Each switch needs nine standoffs, 27,000 a year, that hold warm copper contacts 44 mm off an earthed steel base indoors, with at least 8 mm clearance and 14 mm creepage for 660 V. From the centre of the foot, M6 screws into the base stand 25 mm to either side, and the next standoff is 85 mm away on the same line; on top, the contact brings four pegs, 4 mm across and 1.3 mm high, on 16 x 13 mm (along x across that line), and two M5 x 16 screws, 16 mm apart across the line, come from behind through a 12 x 28 mm slot in the base and must reach 7.3 mm beyond the top with a 1.2 mm washer under each head. The contact can pull away from the base with about 180 N, 20.5 mm off centre.

The standoff must insulate, stay stiff beside warm copper and let its contact be screwed on from behind. Glass-filled polyester, BMC, does this and is compression-moulded in one piece.

The body is 34 mm square at the top and cored 38 mm deep, which leaves even 3 mm walls with 1° of draft inside and out. The 6 mm roof lets an M5 x 16 screw reach 16 - 1.2 - 6 = 8.8 mm beyond the top. Its head stays about 33 mm from the base. Outside, 44 - 8 = 36 mm of side face separates the top from the ears, well over the 14 mm creepage.

The ears are 8 mm thick and braced by 3 mm gussets against the pull. They span 70 mm, so 15 mm stays free to the next standoff. Four sockets, 4.2 mm wide and 1.6 mm deep, take the pegs and stop the contact turning. The top also has two notches and dimpled corners.

The model, in CadQuery:

```python
"""Insulator."""

from math import acos, cos, radians, sin, tan
import cadquery as cq

PLAY = 0.2
LOOSE = 0.3
M5_HOLE = 5.5
M6_HOLE = 6.6
INS_W, INS_H, INS_DRAFT = 34, 44, 1
INS_NOTCH_W, INS_NOTCH_L, INS_NOTCH_DEEP = 10.5, 4.5, 1.5
INS_WALL, INS_TOP = 3, 6  # cored from behind
EAR_PITCH, EAR_R, EAR_T = 50, 10, 8
GUSSET_Y, GUSSET_T, GUSSET_H, GUSSET_TOE = 10.5, 3, 22, 25
POST_SCREWS = 16  # two M5 from inside the insulator
PEG_D, PEG_H, PEG_GRID = 4, 1.3, (16, 13)  # half-sheared pegs key each contact into its insulator


def eyes(length, r0, r1, width):
    """Outline round a middle eye and one at each end on the x axis, cut to width."""
    angle = acos((r0 - r1) / length)
    y = width / 2
    x = (r0 - y * sin(angle)) / cos(angle)
    ex, ey = length + r1 * cos(angle), r1 * sin(angle)
    return (
        cq.Workplane("XY")
        .moveTo(x, -y)
        .lineTo(ex, -ey)
        .threePointArc((length + r1, 0), (ex, ey))
        .lineTo(x, y)
        .lineTo(-x, y)
        .lineTo(-ex, ey)
        .threePointArc((-length - r1, 0), (-ex, -ey))
        .lineTo(-x, -y)
        .close()
    )


def rounded(size, height):
    """A drafted square block with rounded corners."""
    outline = cq.Sketch().rect(size, size).vertices().fillet(3)
    return cq.Workplane("XY").placeSketch(outline).extrude(height, taper=INS_DRAFT)


def drafted(points, d, start, end, draft):
    """Round bodies along z, d wide at their start; a negative draft widens them from there."""
    plane = cq.Plane(origin=(0, 0, start), xDir=(1, 0, 0), normal=(0, 0, end - start))
    return (
        cq.Workplane(plane)
        .pushPoints(points)
        .circle(d / 2)
        .extrude(abs(end - start), taper=draft)
    )


foot = INS_W + 2 * INS_H * tan(radians(INS_DRAFT))
body = eyes(EAR_PITCH / 2, 24, EAR_R, foot).extrude(EAR_T, taper=INS_DRAFT)
body = body.union(rounded(foot, INS_H))
for y in (-GUSSET_Y, GUSSET_Y):
    gusset = (
        cq.Workplane("XY", origin=(0, y, EAR_T))
        .rect(2 * GUSSET_TOE, GUSSET_T)
        .workplane(offset=GUSSET_H)
        .rect(INS_W, GUSSET_T - 1)
        .loft()
    )
    body = body.union(gusset)
body = body.cut(rounded(foot - 2 * INS_WALL, INS_H - INS_TOP))

top = cq.Plane(origin=(0, 0, INS_H), xDir=(1, 0, 0), normal=(0, 0, -1))
dimples = [  # dimpled corners of the top
    (sx * (INS_W - 12) / 2 + dx, sy * (INS_W - 8) / 2 + dy)
    for sx in (-1, 1)
    for sy in (-1, 1)
    for dx in (-3.5, 0, 3.5)
    for dy in (-1.75, 1.75)
]
body = body.cut(cq.Workplane(top).pushPoints(dimples).rect(2.5, 2.5).extrude(0.6, taper=45))
body = body.cut(  # a notch between them at each end
    cq.Workplane(top)
    .pushPoints([(0, -INS_W / 2), (0, INS_W / 2)])
    .rect(INS_NOTCH_W, 2 * INS_NOTCH_L)
    .extrude(INS_NOTCH_DEEP, taper=10)
)

pegs = [(sx * PEG_GRID[0] / 2, sy * PEG_GRID[1] / 2) for sx in (-1, 1) for sy in (-1, 1)]
ears = [(-EAR_PITCH / 2, 0), (EAR_PITCH / 2, 0)]
posts = [(0, -POST_SCREWS / 2), (0, POST_SCREWS / 2)]
body = body.cut(drafted(pegs, PEG_D + PLAY, INS_H - PEG_H - LOOSE, INS_H, -INS_DRAFT))
body = body.cut(drafted(ears, M6_HOLE, EAR_T, 0, -INS_DRAFT))
body = body.cut(drafted(posts, M5_HOLE, INS_H, 0, -INS_DRAFT))

result = body
```
